This is the forearm of a sealing robot, 300 a year. Take x as zero below the elbow, on the forearm's own axis; the elbow's axis is level and 35 mm higher.

- Front, x = -465: a wrist with a 100 mm pilot and ten M6 on a 132 mm circle.
- Back, x = 155: a motor case, 278 mm high and 102 wide, with four M8 on 74 × 90 mm and two 6 mm dowels. A 47 × 9 mm bearing sits here on the axis.
- Elbow: a reducer with a 152 mm pilot and twelve M8 on a 168 mm circle seats 65 mm to one side. Its motor, with an 80 mm pilot and four M6 on a 100 mm circle, seats 82 mm to the other. Both share one axis.

A 30 mm steel tube turns inside, from the wrist to the back. The reducer runs in oil and gives 1,100 Nm at its peak. Buffers stop the elbow both ways.

The forearm is a hollow beam with a drum across it at the elbow. I sand-cast it in A356 with one core, bring it to T6 and mill the seats.

From the 148 mm nose it narrows to a 116 mm waist, then grows into a tall, narrow tail that meets the motor case. The wall is 7 mm. At the waist the section modulus is 61,600 mm³, so even the elbow's whole peak of 1,100 Nm gives only 18 MPa.

The elbow drum is 200 mm across, which leaves metal outside the M8 threads. The bores for reducer and motor are cut in one set-up, so the pinion runs true. The reducer's bore ends at a shoulder, where a wall can close off the oil.

Aluminium outgrows the steel tube as it warms, so the rear bearing's pocket is 0.5 mm deeper than the bearing. Ovals in the tail's flank open the casting. A lug beside the drum has a face for each of the elbow's two end buffers.

CAD program (build123d, mm):

```python
"""Forearm."""

import functools
import math
from bisect import bisect
from itertools import accumulate
from typing import NamedTuple
from build123d import *

elbow_offset = 35
stock = 3  # on cast faces that are machined
draft = 1.5
bond = 0.05  # the play of a seat that takes retaining compound, or in which a bearing floats
lead_in = 0.6
key_play = 0.2  # over the back of a parallel key
pitches = {3: 0.5, 4: 0.7, 5: 0.8, 6: 1, 8: 1.25, 10: 1.5, 12: 1.75}
ways = {"+X": (1, 0, 0), "-X": (-1, 0, 0), "+Y": (0, 1, 0), "-Y": (0, -1, 0), "+Z": (0, 0, 1), "-Z": (0, 0, -1)}


def facing(way, x=0, y=0, z=0):
    """The plane through a point that looks along one of the axes."""
    return Plane((x, y, z), (0, 1, 0) if way[1] == "X" else (1, 0, 0), ways[way])


def polar(r, angle):
    return r * math.cos(math.radians(angle)), r * math.sin(math.radians(angle))


def ring(circle, count, start=0):
    return [polar(circle / 2, start + 360 * k / count) for k in range(count)]


def corners(length, width):
    return [(x * length / 2, y * width / 2) for x in (-1, 1) for y in (-1, 1)]


def outline(points):
    """A face through points (x, y), or (x, y, radius) at a rounded corner."""
    spots, runs = [Vector(p[0], p[1]) for p in points], []
    for k, (here, point) in enumerate(zip(spots, points)):
        back, on = (spots[k - 1] - here).normalized(), (spots[(k + 1) % len(spots)] - here).normalized()
        if len(point) == 2:
            runs.append([here])
            continue
        half = math.radians(back.get_angle(on)) / 2
        reach, rise = point[2] / math.tan(half), point[2] / math.sin(half) - point[2]
        runs.append([here + back * reach, here + (back + on).normalized() * rise, here + on * reach])
    edges = []
    for run, following in zip(runs, runs[1:] + runs[:1]):
        if len(run) == 3:
            edges.append(Edge.make_three_point_arc(*run))
        if (following[0] - run[-1]).length > 1e-6:
            edges.append(Edge.make_line(run[-1], following[0]))
    face = Face(Wire(edges))
    return face if face.normal_at().Z > 0 else -face


def spin(points, plane=Plane.XY, mode=Mode.ADD):
    """Revolves a (radius, height) profile about the plane's normal."""
    upright = Plane(plane.origin, plane.x_dir, -plane.y_dir)
    revolve(upright * outline(points), Axis(plane.origin, plane.z_dir), mode=mode)


def tube(inner, outer, start, stop, plane=Plane.XY, mode=Mode.ADD):
    spin([(inner / 2, start), (outer / 2, start), (outer / 2, stop), (inner / 2, stop)], plane, mode)


class Flat(NamedTuple):
    """A milled rectangle: its floor, and all that stands up to rise above it. With a corner radius it has walls; lead: with a lead-in chamfer."""
    floor: Plane
    length: float
    width: float
    rise: float
    corner: float = 0
    lead: bool = False


class Seat(NamedTuple):
    """A milled round floor. hole: what is open already; island: a spigot that is left; wall: False where it runs out; lead: with a lead-in chamfer."""
    floor: Plane
    d: float
    rise: float
    hole: float = 0
    island: float = 0
    wall: bool = True
    lead: bool = False


class Key(NamedTuple):
    """A parallel key to DIN 6885 A; sunk is the depth of its seat in the shaft."""
    width: int
    height: int
    length: int
    sunk: float

    @property
    def corner(self):
        return self.width / 2 - 0.05

    def top(self, d):
        """From the axis of a shaft to the bottom of the keyway in its hub."""
        return d / 2 - self.sunk + self.height + key_play

    def seat(self, d, z):
        return Flat(facing("+X", d / 2 - self.sunk, z=z), self.width, self.length, self.sunk + key_play, self.corner)


class Holes(NamedTuple):
    """Holes that run into a face: drill, ream, sink (flat bottom) or tap; blind ones end in the drill's point."""
    kind: str
    face: Plane
    points: list
    d: float
    depth: float
    through: bool = False
    fine: float = 0

    @property
    def pitch(self):
        return self.fine or pitches[self.d]

    @property
    def drill(self):
        return self.d - self.pitch if self.kind == "tap" else self.d

    @property
    def drill_depth(self):
        return self.depth + (3 * self.pitch if self.kind == "tap" and not self.through else 0)


def machine(features):
    """Cuts flats, seats and holes into the part that is being built."""
    for f in features:
        if isinstance(f, Flat):
            with BuildSketch(f.floor) as pocket:
                RectangleRounded(f.length, f.width, f.corner) if f.corner else Rectangle(f.length, f.width)
            extrude(f.floor * pocket.sketch_local, f.rise, mode=Mode.SUBTRACT)
            if f.lead:
                extrude(f.floor.offset(f.rise - lead_in) * pocket.sketch_local, lead_in, taper=-45, mode=Mode.SUBTRACT)
        elif isinstance(f, Seat):
            inner, outer, under = f.island / 2, f.d / 2, f.rise - lead_in
            mouth = [(outer, under), (outer + lead_in, f.rise)] if f.lead and not f.island else [(outer, f.rise)]
            spigot = [(inner - lead_in, f.rise), (inner, under)] if f.lead and f.island else [(inner, f.rise)]
            spin([(inner, 0), (outer, 0), *mouth, *spigot], f.floor, Mode.SUBTRACT)
        else:
            point = 0 if f.through or f.kind == "sink" else 0.18 * f.drill  # 140 degrees
            core = [(f.drill / 2, -f.depth), (f.drill / 2, -f.drill_depth)] if f.drill_depth > f.depth else []
            profile = [(0, 1), (f.d / 2, 1), (f.d / 2, -f.depth), *core, (0, -f.drill_depth - point)]
            hole = Solid.revolve(Plane.XZ * outline(profile), 360, Axis.Z)
            add([f.face.location * Pos(x, y) * hole for x, y in f.points], mode=Mode.SUBTRACT)


def bore(floor, d, depth, hole=0):
    return Seat(floor, d, depth, hole, lead=True)


middle = [(0, 0)]


def notch(face):
    """The reference notch into which a gauge cartridge's pin is pressed to zero an axis."""
    return Holes("drill", face, middle, 5, 0.5)


def notched_pad(face, d=16):
    return [Seat(face, d, 5), notch(face)]


def section(x, y0, y1, z0, z1, n, mid):
    """The outline across X at x; n is 2 for an ellipse and 6 for a near square. Both halves lean in from the parting, mid."""
    y, half, edges = (y0 + y1) / 2, (y1 - y0) / 2, []
    for high in (z1 - mid, z0 - mid):
        lean = math.tan(math.radians(draft)) * abs(high)
        turns = [k * math.pi / 400 for k in range(401)]
        rise = [math.sin(t) ** (2 / n) if 0 < k < 400 else 0 for k, t in enumerate(turns)]
        fine = [Vector(x, y + (half - lean * r) * math.copysign(abs(math.cos(t)) ** (2 / n), math.cos(t)), mid + high * r) for t, r in zip(turns, rise)]
        run = [0, *accumulate((b - a).length for a, b in zip(fine, fine[1:]))]
        spots = [(bisect(run, s := run[-1] * k / 16) - 1, s) for k in range(1, 16)]
        points = [fine[0], *(fine[i] + (fine[i + 1] - fine[i]) * ((s - run[i]) / (run[i + 1] - run[i])) for i, s in spots), fine[-1]]
        ends = [Vector(0, -lean, way * high).normalized() * (run[-1] / 16) for way in (1, -1)]
        edges.append(Edge.make_spline(points, ends, parameters=list(range(17)), scale=False))
    return Wire(edges)


def even(rows, count):
    """Rows at even steps, on curves that pass through the given ones and never overshoot them."""
    rates = [[(v - u) / (b[0] - a[0]) for u, v in zip(a, b)] for a, b in zip(rows, rows[1:])]
    slopes = [rates[0], *([2 * p * q / (p + q) if p * q > 0 else 0 for p, q in zip(a, b)] for a, b in zip(rates, rates[1:])), rates[-1]]
    out = []
    for i in range(count):
        x = rows[0][0] + (rows[-1][0] - rows[0][0]) * i / (count - 1)
        k = min(bisect([r[0] for r in rows], x), len(rows) - 1) - 1
        h = rows[k + 1][0] - rows[k][0]
        t = (x - rows[k][0]) / h
        out.append([(1 + 2 * t) * (1 - t) ** 2 * a + t * (1 - t) ** 2 * h * p + t * t * (3 - 2 * t) * b + t * t * (t - 1) * h * q
                    for a, b, p, q in zip(rows[k], rows[k + 1], slopes[k], slopes[k + 1])])
    return out


def body(rows, at, parting=0, wall=0, count=20):
    """A smooth solid along the X of at, through rows (x, y0, y1, z0, z1, n); with a wall, the room inside it."""
    inset = [(x, y0 + wall, y1 - wall, z0 + wall, z1 - wall, n) for x, y0, y1, z0, z1, n in rows]
    return Solid.make_loft([at * section(*row, parting) for row in even(inset, count)])


class Motor(NamedTuple):
    """IEC 60072 flange at z = 0, shaft toward +Z, plugs and key on the +X side; centre is the size and depth of the DIN 332 thread in the shaft's end."""
    frame: int
    length: int
    flange: int
    pilot: int
    circle: int
    screw: int
    hole: float
    shaft: int
    shaft_length: int
    key: Key
    centre: tuple

    @property
    def screws(self):
        return ring(self.circle, 4, 45)

    @property
    def key_seat(self):
        return self.key.seat(self.shaft, self.shaft_length / 2 + 2)

    @property
    def centre_tap(self):
        return Holes("tap", facing("+Z", z=self.shaft_length), middle, *self.centre)

    @property
    def plugs(self):
        return [(self.frame / 2 + 16, y, 55 - self.length) for y in (-16, 16)]


class Cycloid(NamedTuple):
    """Output face at z = 0, the unit below it; depths are positive."""
    flange: int
    case_circle: int
    pilot: int
    carrier: int
    output_circle: int
    screw: int
    length: int
    front: int
    back: int
    crank_radius: int
    throw: float

    @property
    def case_screws(self):
        return ring(self.case_circle, 12, 15)

    @property
    def output_screws(self):
        return ring(self.output_circle, 4, 29) + ring(self.output_circle, 4, 61)

    @property
    def output_dowels(self):
        return [polar(self.output_circle / 2, 180)]  # over a post of the carrier, where an anvil passes between two crankshafts

    @property
    def cranks(self):
        return ring(2 * self.crank_radius, 3)

    @property
    def disc(self):
        return self.length // 8 + 1

    @property
    def disc_levels(self):
        return -self.front - 6 - self.disc, -self.front - 7 - 2 * self.disc

    @property
    def bearing_levels(self):
        return -self.front - 4, self.disc_levels[1] - 12


elbow_motor = Motor(96, 200, 11, 80, 100, 6, 7, 19, 40, Key(6, 6, 32, 3.5), (6, 16))
elbow_gear = Cycloid(183, 168, 152, 136, 118, 8, 70, 20, 40, 39, 1.2)
plug_thread = 12  # oil plugs and gauge cartridges, M12 x 1.5
plug_pitch = 1.5
stop_size = 45
stop_overrun = 2  # a buffer meets its lug squarely, so many degrees past the axis's range
elbow_buffer = (32, 25)
ranges = [(-185, 185), (-155, 35), (-130, 154), (-350, 350), (-130, 130), (-350, 350)]
a3_zero = 100


def stop_face(buffer, angle, side, *radii):
    """Points of a lug's face, which a buffer meets when the link arm lies at that angle; side is 1 if it comes anticlockwise."""
    (x, z), (u, v) = polar(1, angle + side * stop_overrun), polar(stop_size / 2 + buffer[1], angle + side * (stop_overrun + 90))
    return [(r * x + u, r * z + v, 3) for r in radii]


a3_face = 105  # the A3 reducer's output
a3_gauge, a3_lug_top = 116, 96  # in front of the elbow
a3_notch = a3_lug_top - 2
nose, nose_r, tail, forearm_wall = -465, 74, 155, 7
forearm_rows = [  # x, underside, top, two sides, fullness
    *[(x, -nose_r, nose_r, -nose_r, nose_r, 2) for x in (nose - stock, -405)], (-365, -68, 68, -68, 68, 2), (-315, -58, 58, -58, 58, 2), (-215, -60, 60, -59, 59, 2.1),
    (-120, -65, 76, -61, 61, 2.4), (-40, -76, 112, -61, 61, 3), (40, -100, 131, -59, 59, 4.2), (110, -134, 139, -55, 55, 6), (tail + stock, -139, 139, -53, 53, 6)]
barrel_r, a3_motor_face, a3_motor_turn = 100, -82, 210
a3_seat = a3_face - elbow_gear.back
wrist_pilot, wrist_screws = 100, ring(132, 10)
inspection_seat, load_screws = facing("-Y", -420, -66), [(0, -19), (0, 19)]  # the screws close the threads for a supplementary load
tail_pad = facing("+Z", 134, 0, 151)
forearm_earth = facing("+Y", 144, 46, -100)
oval_x, oval_zs, oval_size = 118, (72, -66), (30, 62)
carrier_screws, carrier_dowels = corners(74, 90), [(38, 80), (-38, -80)]
rear_bearing = (30, 47, 9)  # 6906
end_float = 0.5  # the forearm grows 0.3 more than its steel shafts as it warms
a3_lug = [(*polar(88, 152), 3), *stop_face(elbow_buffer, -ranges[2][0], 1, 102, 146), (*polar(160, 168), 20),  # from the elbow's axis
          *stop_face(elbow_buffer, -ranges[2][1], -1, 146, 102), (*polar(88, 184), 3)]
a3_notch_x, a3_notch_z = polar(a3_gauge, 270 - a3_zero)
clamp_seats = [facing("-Y", 82, -54, -48), facing("-Y", 142, -44, -112)]
junction_seat = facing("+Z", -150, -28, 55)
baffle_y, baffle_thick = 21, 7  # the wall that keeps the A3 oil out of the forearm
forearm_plug = facing("+Z", 0, baffle_y + baffle_thick + 3.5, elbow_offset + barrel_r - 4)  # fills, and drains with the forearm turned over
A3 = facing("+Y", z=elbow_offset)
a3_motor_plane = facing("-Y", y=a3_motor_face, z=elbow_offset).rotated((0, -a3_motor_turn, 0))
forearm_cuts = [
    Seat(facing("+Y", y=a3_seat, z=elbow_offset), 2 * barrel_r, a3_lug_top - a3_seat + 1, elbow_gear.pilot - 10),
    bore(facing("+Y", y=baffle_y, z=elbow_offset), elbow_gear.pilot, a3_seat - baffle_y, elbow_gear.pilot - 10),
    Holes("tap", facing("+Y", y=a3_seat, z=elbow_offset), elbow_gear.case_screws, elbow_gear.screw, 18),
    Seat(a3_motor_plane, 160, stock, elbow_motor.pilot - 10, wall=False),
    Seat(A3.offset(a3_motor_face + 1), elbow_motor.pilot, 23, elbow_motor.pilot - 10),  # in one set-up with the reducer's seat
    bore(a3_motor_plane.offset(-1.5), elbow_motor.pilot, 1.5, elbow_motor.pilot - 10),
    Holes("tap", a3_motor_plane, elbow_motor.screws, elbow_motor.screw, 16),
    *notched_pad(facing("+Y", a3_notch_x, a3_notch, elbow_offset + a3_notch_z)),
    Seat(forearm_earth, 16, 8),
    Holes("tap", forearm_earth, middle, 6, 13),
    Flat(inspection_seat, 34, 56, 12, 6),
    Holes("tap", inspection_seat, middle, plug_thread, 14, True, plug_pitch),
    Holes("tap", inspection_seat, load_screws, 5, 15, True),
    *[Flat(facing("-Y", oval_x, -40, z), *oval_size, 18, oval_size[0] / 2 - 1) for z in oval_zs],
    Seat(facing("-X", nose), 2 * nose_r + 6, stock, wrist_pilot - 10, wall=False),
    bore(facing("-X", nose + 8), wrist_pilot, 8, wrist_pilot - 10),
    Holes("tap", facing("-X", nose), wrist_screws, 6, 18),
    Flat(facing("+X", tail), 120, 300, stock),
    bore(facing("+X", tail - rear_bearing[2] - end_float), rear_bearing[1] + bond, rear_bearing[2] + end_float, 36),
    Holes("tap", facing("+X", tail), carrier_screws, 8, 15),
    Holes("ream", facing("+X", tail), carrier_dowels, 6, 10),
    *[Seat(seat, 18, 14) for seat in (*clamp_seats, junction_seat)],
    *[Holes("tap", seat, middle, 6, 12) for seat in (*clamp_seats, junction_seat)],
    Seat(forearm_plug, 20, 8),
    Holes("tap", forearm_plug, middle, plug_thread, 13, fine=plug_pitch),
    Holes("drill", forearm_plug, middle, 6, 22, True),
    Flat(tail_pad, 40, 60, stock),
    Holes("tap", tail_pad, [(0, -14), (0, 14)], 6, 10),
]


@functools.cache
def forearm_body():
    with BuildPart() as forearm:
        add(body(forearm_rows, Plane.XZ, count=22))
        spin([(0, a3_motor_face - stock), (74, a3_motor_face - stock, 5), (barrel_r - 4, -52, 30), (barrel_r, 0), (barrel_r - 2, a3_seat + stock), (0, a3_seat + stock)], A3)
        fillet(forearm.edges(Select.NEW), 6)
        extrude(facing("-Y", z=elbow_offset) * outline(a3_lug), a3_lug_top, (0, 1, 0), taper=1)
        x, _, top = tail_pad.origin
        extrude(facing("-Y") * outline([(x - 20, 125), (x + 17, 125), (x + 15, top + stock), (x - 15, top + stock)]), 24, both=True, taper=draft)
    return forearm.part


@functools.cache
def forearm_room():
    with BuildPart() as room:
        add(body([(-385, -56, 56, -56, 56, 2), (-350, -56, 56, -56, 56, 2), *forearm_rows[3:-1], (tail - 22, *forearm_rows[-1][1:])], Plane.XZ, wall=forearm_wall, count=18))
        tube(0, 2 * barrel_r - 6, baffle_y - 3, 80, A3, Mode.SUBTRACT)
        for seat in (clamp_seats[0], junction_seat):  # bosses behind the threads
            spin([(0, -20), (7, -20, 3), (13, 12), (0, 12)], seat, Mode.SUBTRACT)
        seat, throat = elbow_gear.pilot / 2 - stock, elbow_motor.pilot / 2 - stock
        spin([(0, a3_motor_face - stock), (throat, a3_motor_face - stock), (throat, -59), (seat - 4, -59, 10), (seat, -20), (seat, a3_seat + stock), (0, a3_seat + stock)], A3)
        spin([(0, nose - stock), (wrist_pilot / 2 - stock, nose - stock), (wrist_pilot / 2 - stock, nose + 24), (57, nose + 34), (57, -395), (42, -345), (0, -345)], facing("+X"))
        tube(0, rear_bearing[1] - 2 * stock, tail - 30, tail + stock, facing("+X"))
    return room.part


with BuildPart() as forearm:
    add(forearm_body())
    add(forearm_room(), mode=Mode.SUBTRACT)
    machine(forearm_cuts)

result = forearm.part
```
